- Front centre of a guard round a CTD's sensing cell.
- Datum: the guard's axis, at the plane of the rod ends.
- Four 6 mm titanium rods arrive radially in that plane, at 32°, 148°, 212° and 328°, and end 7 mm from the axis.
- The cell is 52 mm across; its front is 32 mm behind the plane. Water must reach it freely.
- A knock of 200 N may land here on deck.
- Permanently in sea water, 20 pieces a year.

The rods set the smallest useful size. I turn a disc 20 mm across and 10 thick from titanium grade 2, which welds to the rods and resists the sea. It covers only a small part of the cell's 52 mm front.

Four sockets, 6.1 mm across and 3 deep, locate the rods for welding. At their floors the closest sockets are still 2.2 mm apart, and about 2 mm of metal remains in front of and behind each. The sockets are blind, so the centre stays solid.

One face has a 1 mm radius round its rim. The hub is painted after welding, with the rest of the guard.

The model, in CadQuery:

```python
"""Cage hub."""

import cadquery as cq

CAGE_ROD = 6
CAGE_ANGLES = (32, 148, 212, 328)
CAGE_HUB_D, CAGE_HUB_T, CAGE_HUB_SEAT = 20, 10, 3

hub = cq.Workplane("XY").cylinder(CAGE_HUB_T, CAGE_HUB_D / 2).faces(">Z").edges().fillet(1)

bore_r = (CAGE_ROD + 0.1) / 2
seat = CAGE_HUB_D / 2 - CAGE_HUB_SEAT
cage_hub_hole = (
    cq.Workplane("XY")
    .moveTo(CAGE_HUB_D / 2 + 0.5, 0)
    .lineTo(CAGE_HUB_D / 2 + 0.5, bore_r)
    .lineTo(seat, bore_r)
    .lineTo(seat - 0.3 * CAGE_ROD, 0)  # the drill's point
    .close()
    .revolve(360, (0, 0, 0), (1, 0, 0))
)
for a in CAGE_ANGLES:
    hub = hub.cut(cage_hub_hole.rotate((0, 0, 0), (0, 0, 1), a))

result = hub
```
